To roll a power-assisted trolley with a flat battery, the user swings a steel lever on each brake. The bare lever is short and sharp-edged; this part makes it fit for a hand.

Measured from the lever's pivot:
- The lever is 9 mm wide and 3.04 thick, and ends at 72 mm with rounded corners.
- It comes out of a round brake cap of 33.5 mm radius, through an opening that reaches 24.7° either side of the middle. The lever swings 17° each way.
- The cap stands on a round brake cover of 37 mm radius, whose face lies 6.5 mm from the middle of the lever's thickness. The opening starts at that face and is 9 mm high.
- The part turns with the lever and may not touch the cap or the cover. It should keep fingers and dirt from the opening as far as it can.
- A hand pushes with up to 150 N in the direction of swing, at worst at the tip.
- It must be easy to find in a hurry.
- Make 100 a year, for indoor use.

A hand grip, a curved shield and a deep flat slot in one piece would need a complicated mould, so at 100 a year it is printed in PA12, dyed or coloured red to be found quickly.

The grip reaches to 92 mm, 20 mm beyond the steel. It is 13 to 14 mm wide and about 10 thick, with rounded edges. At the lever's end, 150 N on the tip gives 150 x 20 = 3 N m. Over a section of 10 x 13 mm that is 11 MPa, which solid nylon carries.

The slot is 9.3 x 3.34 mm, so the lever slides in with room for glue, over nearly 38 mm of length.

The shield is an arc 2.5 mm thick and 11 wide, with an inner radius of 34.5 mm, 1 mm clear of the cap. Its edge runs 1 mm clear of the cover's face. It spans 44° each way: the opening's 24.7° and the swing's 17°, with 2° to spare, so it covers the opening's full angle through the whole swing. A shield of 30° would do so only in mid-swing. At either end about 12° would stay open, a gap of 7 mm in which the returning lever can pinch a finger.

CAD program (build123d, mm):

```python
"""Lever handle. About the lever's pivot, with the lever along +x; centred on the lever's thickness."""

import math
from build123d import *

LEVER_T = 3.04
LEVER_W = 9
LEVER_L = 72
HANDLE_L, SHIELD_R, SHIELD_T, SHIELD_W, SHIELD_ANGLE = 92, 34.5, 2.5, 11, 44  # the angle covers the cap's opening at both ends of the swing


def polar(r, angle):
    return r * math.cos(math.radians(angle)), r * math.sin(math.radians(angle))


with BuildPart() as handle:
    for x, wide, thick in ((SHIELD_R - 2, 16, SHIELD_W - 0.4), (SHIELD_R + 14, 13, 10), (HANDLE_L - 3, 14, 10.5), (HANDLE_L, 11, 8)):
        with BuildSketch(Plane.YZ.offset(x)):
            RectangleRounded(wide, thick, 3)
    loft(ruled=True)
    with BuildSketch():
        Circle(SHIELD_R + SHIELD_T)
        Polygon((0, 0), polar(2 * SHIELD_R, -SHIELD_ANGLE), polar(2 * SHIELD_R, SHIELD_ANGLE), align=None, mode=Mode.INTERSECT)
    extrude(amount=SHIELD_W / 2, both=True)
    Hole(SHIELD_R)
    Box(LEVER_L + 0.2, LEVER_W + 0.3, LEVER_T + 0.3, align=(Align.MIN, Align.CENTER, Align.CENTER), mode=Mode.SUBTRACT)

result = handle.part
```
